The wing skins of a light aircraft are plastic sheet, 0.62 mm thick, and need support ahead of the spar, or they buckle in sun and gusts (500 Pa). They also meet at the leading edge, and that seam needs backing.

The space in the left wing runs from the leading edge to the spar caps, whose front edge lies 78 mm aft, and from the root cap at 100 mm from the aircraft's centre to the tip rib at 1,350 mm. The caps end at 1,021 mm; further out, the next foam core begins 90 mm aft. The space is about 30 mm high at the spar. Outboard of 1,035 mm the leading edge sweeps back, to 62 mm at 1,358 mm. At 767 mm a probe with a twin hose, 4 mm in all, runs aft, and at 1,274 mm a lamp's lead. It must be light; 100 are made a year.

What the skins need is a light backing that they can be glued to, so I rout the piece from rigid closed-cell foam, on both sides, to the skins' inner lines less 0.15 mm for adhesive.

A solid core would be heavier than the job needs. I cut it through into cells no more than 29 mm wide and 160 mm long, with 4 mm webs between them. The thin skin then spans only the cell's short side. The foremost strip stays solid, because it backs the seam and takes knocks at the leading edge. Its front is cut flat, 2.5 mm behind the leading edge, and a bead of adhesive must fill the 2 mm that are left up to the seam.

Two slots, 9 mm wide, lead the probe's hose and the lamp's lead aft along the underside. They go right through only in the first 8 mm behind the leading edge, where the fittings enter. All inside corners have a radius of 4.2 mm, so one cutter does the whole piece.

The part in CadQuery (millimetres):

```python
"""Left nose core."""

import math
import cadquery as cq

PLY, BOND = 3, 0.15  # plywood, bond line
CHORD, ROOT_Y, TIP_Y, TAPER_Y, TIP_SWEEP = 283, 97, 1358, 1035, 62
UPPER, LOWER = 0.16, 0.066  # each side of the chord is half a four-digit section of this thickness
SKIN, SEAM = 0.62, 0.07
SKIN_Y = ROOT_Y + PLY
AILERON_Y = (1015, 1350)
SPAR_X = 84
CAP = (12, 1.2)
CORE_NOSE = 2.5
CORE_R = 4.2
CORE_WEB, CELL_L, CELL_W = 4, 170, (29, 24)  # the cores are cut into cells; their greatest width in the curved nose, and behind the spar
PROBE_Y = 767
LIGHT_Y = 1274


def about(middle, size):
    return middle - size / 2, middle + size / 2


def steps(start, end, count):
    return [start + (end - start) * k / count for k in range(count + 1)]


def curve(points):
    return cq.Edge.makeSpline([cq.Vector(*p) for p in points], parameters=list(range(len(points))))


def foil(f):
    """Half thickness of a four-digit section of unit thickness, at this share of its chord."""
    return 5 * (0.2969 * math.sqrt(f) - 0.126 * f - 0.3516 * f ** 2 + 0.2843 * f ** 3 - 0.1036 * f ** 4)


def sweep_back(y):
    return TIP_SWEEP * (max(abs(y) - TAPER_Y, 0) / (TIP_Y - TAPER_Y)) ** 2


def skin_z(x, y, up, wall=0.0):
    """Height of the wing's upper (1) or lower (-1) surface, one wall in."""
    chord = CHORD - sweep_back(y)

    def height(at):
        f = (at - sweep_back(y)) / chord
        return SEAM + (UPPER if up > 0 else LOWER) * chord * foil(f) + SKIN * f
    return up * (height(x) - wall * math.hypot(1, (height(x + 0.01) - height(x)) / 0.01))


def wing_outline(y, start, end, wall=SKIN + BOND):
    """The room between the skins from x = start to end, at this y."""
    xs = [sweep_back(y) + t * t for t in steps(math.sqrt(start - sweep_back(y)), math.sqrt(end - sweep_back(y)), 14)]
    upper = curve([(x, y, skin_z(x, y, 1, wall)) for x in xs])
    lower = curve([(x, y, skin_z(x, y, -1, wall)) for x in xs[::-1]])
    return cq.Wire.assembleEdges([
        upper, cq.Edge.makeLine(upper.endPoint(), lower.startPoint()),
        lower, cq.Edge.makeLine(lower.endPoint(), upper.startPoint())])


def along_span(section, start=SKIN_Y, end=TIP_Y):
    """A solid of the wing's plan, from a section that is given for each y."""
    outer = cq.Solid.makeLoft([section(y) for y in steps(TAPER_Y, end, 8)])
    inner = cq.Solid.extrudeLinear(section(TAPER_Y), [], cq.Vector(0, start - TAPER_Y, 0))
    return cq.Workplane(obj=outer).union(cq.Workplane(obj=inner))


def cells(widest, *fields):
    """Each field (x, y) divided into cells with a web between them."""
    def divide(start, end, most):
        marks = steps(start, end + CORE_WEB, math.ceil((end - start + CORE_WEB) / (most + CORE_WEB)))
        return [(a, b - CORE_WEB) for a, b in zip(marks, marks[1:])]
    return [(across, along) for x, y in fields for along in divide(*y, CELL_L) for across in divide(*x, widest)]


THROUGH = 30
CORE_TIP = AILERON_Y[1] - BOND
CAP_X = about(SPAR_X, CAP[0] + 0.4)
NOSE_CORE = (0, CAP_X[0], SKIN_Y + BOND, [
    pocket for y in (PROBE_Y, LIGHT_Y) for pocket in (((-10, SPAR_X), about(y, 9), 4), ((-10, round(sweep_back(y)) + 8), about(y, 9), THROUGH))],
    cells(CELL_W[0], ((12, 74), (106, 758)), ((12, 74), (776, 1070)), ((21, 41), (1074, 1160)), ((45, 74), (1074, 1245))))


def rounded_block(x, y, bottom, top):
    return (
        cq.Workplane("XY", origin=(x[0], y[0], bottom))
        .box(x[1] - x[0], y[1] - y[0], top - bottom, centered=False)
        .edges("|Z").fillet(CORE_R)
    )


def wing_core(front, back, root, pockets, openings):
    """Bonded to both skins, it keeps them from buckling in the sun and in gusts, and backs their seam at the leading edge"""
    core = along_span(lambda y: wing_outline(y, max(front, sweep_back(y) + CORE_NOSE), back), root, CORE_TIP)
    for x, y, roof in pockets:
        core = core.cut(rounded_block(x, y, roof - 50, roof))
    for x, y in openings:
        core = core.cut(rounded_block(x, y, -THROUGH, THROUGH))
    return core


result = wing_core(*NOSE_CORE).mirror("XZ")
```
